This rotor works the short second stage of a vacuum pump and also turns its oil pump, at 1,450 rpm and at most 3.6 N·m. Take the stage's rear face as datum: the stage is a bore 64 mm wide and 17 long, centred 4 mm below the axis, with two opposed vanes 5.92 thick and 19.5 deep and two 3.8 mm springs between them; the drive comes from behind, by a tongue 5.92 thick whose tip reaches to 9 mm behind the datum, inside a 15 mm bush. In front lie a 15 mm lip seal (17 to 23 mm), a 15 mm bush (23.4 to 33.4), a 13 mm hole that the shaft passes through (33.4 to 35) and, from 35 to 41, the oil pump's bore, 15 mm wide and 0.98 below the axis, with a loose vane 3.94 thick and 14.75 long across it; 4,000 a year run in oil at 70 °C.

Three jobs lie on one axis, so they are one turned piece of C45. Both ends are slotted, which leaves no place for centre holes, and it is held in a chuck for grinding. The seal's track is hardened.

The drum is 55.92 mm across and 16.94 long. It clears the bore by 0.04 mm at the top and the plates by 0.03 mm at each end. Its vane slots are 6 mm wide and stop 8 mm from the axis, outside the 14.97 mm journals. Two 4 mm cross holes take the springs.

The rear end has a slot 6 wide and 6 deep for the tongue. It leaves 0.3 mm beyond the tongue's tip, so neither shaft pushes the other endwise.

The front end is itself the oil pump's rotor. It is 12.92 mm across, which leaves 7.5 − 0.98 − 6.46 = 0.06 mm at the top of that bore, and a 4 mm slot carries the loose vane. A 25° cone leads the seal's lip on to the journal.

The part in build123d (millimetres):

```python
"""Second rotor."""

from collections import namedtuple
from math import radians, tan
from build123d import *

Holes = namedtuple("Holes", "kind d depth points level out pitch", defaults=("+Z", 0))
Groove = namedtuple("Groove", "width depth start end level out", defaults=("+Z",))
Band = namedtuple("Band", "corners level out")  # an O-ring's groove round clockwise (x, y, radius) corners
WAYS = {"+X": (1, 0, 0), "-X": (-1, 0, 0), "+Y": (0, 1, 0), "-Y": (0, -1, 0), "+Z": (0, 0, 1), "-Z": (0, 0, -1)}
COARSE = {4: 0.7, 5: 0.8, 6: 1, 8: 1.25}
UP, DOWN = (Align.CENTER, Align.CENTER, Align.MIN), (Align.CENTER, Align.CENTER, Align.MAX)
CUT = Mode.SUBTRACT
RING_W = 2.5
RING_DEPTH = 1.5
SEAT_LEAD, SEAT_ANGLE, SHAFT_ANGLE = 0.8, 30, 25  # lead-ins for seals and bushes
BORE = 64
ROTOR_D = 55.92
JOURNAL = 14.97
END_PLAY = 0.03
MIDDLE_T = 26
SECOND_L = 17
END_T = 18
BUSH_L = 10
STAGE_SEAL_SINK = 6.2
SLOT_W = 6
SLOT_ROOT = 8
SPRING_HOLE = 4
TONGUE_Z = 11
TONGUE_L = 6
OIL_ROTOR = 12.92
OIL_DEPTH = 6
OIL_SLOT = 4


def spot(point, level, out):
    """A point of a face, in space."""
    k = "XYZ".index(out[1])
    return Vector(*point[:k], level, *point[k:])


def pilot(h):
    """Diameter and depth of the hole that is drilled first."""
    pitch = h.pitch or COARSE.get(h.d, 0)
    return {"tap": (round(h.d - pitch, 2), h.depth + 2 * pitch), "ream": (h.d - 0.2, h.depth + 1)}.get(h.kind, (h.d, h.depth))


def machine(cuts):
    """Cuts holes and grooves into the part that is being built."""
    for c in cuts:
        if isinstance(c, Band):
            add(Pos(0, 0, c.level) * swept(c.corners, Face.make_rect(2 * RING_DEPTH, RING_W)), mode=CUT)
            continue
        if isinstance(c, Groove):
            a, b = Vector(c.start), Vector(c.end)
            with BuildSketch(Plane.XY.offset(c.level)) as slot:
                SlotCenterPoint((a + b) / 2, b, c.width)
            extrude(slot.sketch, -c.depth * WAYS[c.out][2], mode=CUT)
            continue
        with Locations(*[Plane(spot(p, c.level, c.out), z_dir=WAYS[c.out]) for p in c.points]):
            if c.kind == "ring":
                add(Pos(0, 0, -c.depth) * ring(c.d - 2 * RING_W, c.d, c.depth), mode=CUT)
            else:
                for d, depth in {(c.d, c.depth), pilot(c)}:
                    Cylinder(d / 2, depth, align=DOWN, mode=CUT)
            if c.kind == "seat":
                Cone(c.d / 2, c.d / 2 + SEAT_LEAD * tan(radians(SEAT_ANGLE)), SEAT_LEAD, align=DOWN, mode=CUT)


def cornered(corners):
    """A face within clockwise (x, y, radius) corners."""
    with BuildSketch() as s:
        Polygon(*[c[:2] for c in corners[::-1]], align=None)
        for x, y, r in corners:
            fillet(s.vertices().sort_by_distance((x, y, 0))[0], r)
    return s.sketch


def swept(corners, section):
    """A section led once round an outline."""
    path = cornered(corners).wire()
    with BuildPart() as p:
        sweep(Plane(path @ 0, (0, 0, 1), path % 0) * section, path)
    return p.part


def turned(profile):
    """Revolves (radius, z) points about z, into the part that is being built."""
    with BuildSketch(Plane.XZ) as s:
        Polygon(*profile, align=None)
    revolve(s.sketch.faces(), Axis.Z)


def lead_in(d):
    """The length of the cone that leads a seal's lip from diameter d onto a journal."""
    return (JOURNAL - d) / 2 / tan(radians(SHAFT_ANGLE))


def drum(length):
    return [(JOURNAL, END_PLAY), (ROTOR_D, END_PLAY), (ROTOR_D, length - END_PLAY), (JOURNAL, length - END_PLAY)]


OIL_ROTOR_Z = SECOND_L + STAGE_SEAL_SINK + BUSH_L
SECOND_ROTOR = [(JOURNAL, TONGUE_Z + 0.3 - MIDDLE_T), *drum(SECOND_L), (JOURNAL, OIL_ROTOR_Z - lead_in(OIL_ROTOR)), (OIL_ROTOR, OIL_ROTOR_Z),
                (OIL_ROTOR, SECOND_L + END_T + OIL_DEPTH - 0.1)]


def spring_places(length):
    return length / 4, 3 * length / 4


def rotor(steps, length):
    """The slotted drum with its journals, into the part that is being built."""
    turned([(0, steps[0][1]), *[(d / 2, z) for d, z in steps], (0, steps[-1][1])])
    with PolarLocations(SLOT_ROOT + BORE / 4, 2):
        Box(BORE / 2, SLOT_W, length, align=UP, mode=CUT)
    machine([Holes("drill", SPRING_HOLE, 2 * SLOT_ROOT, [(0, z) for z in spring_places(length)], SLOT_ROOT, "+X")])


def ring(bore, outside, length):
    with BuildPart() as p:
        Cylinder(outside / 2, length, align=UP)
        Hole(bore / 2)
    return p.part


with BuildPart() as p:
    rotor(SECOND_ROTOR, SECOND_L)
    chamfer(p.edges().group_by(Axis.Z)[0] + p.edges().group_by(Axis.Z)[-1], 0.5)
    with Locations((0, 0, SECOND_ROTOR[0][1])):
        Box(20, SLOT_W, TONGUE_L, align=UP, mode=CUT)
    with Locations((0, 0, SECOND_L + END_T)):
        Box(20, OIL_SLOT, OIL_DEPTH, align=UP, mode=CUT)  # this end is the oil pump's rotor

result = p.part
```
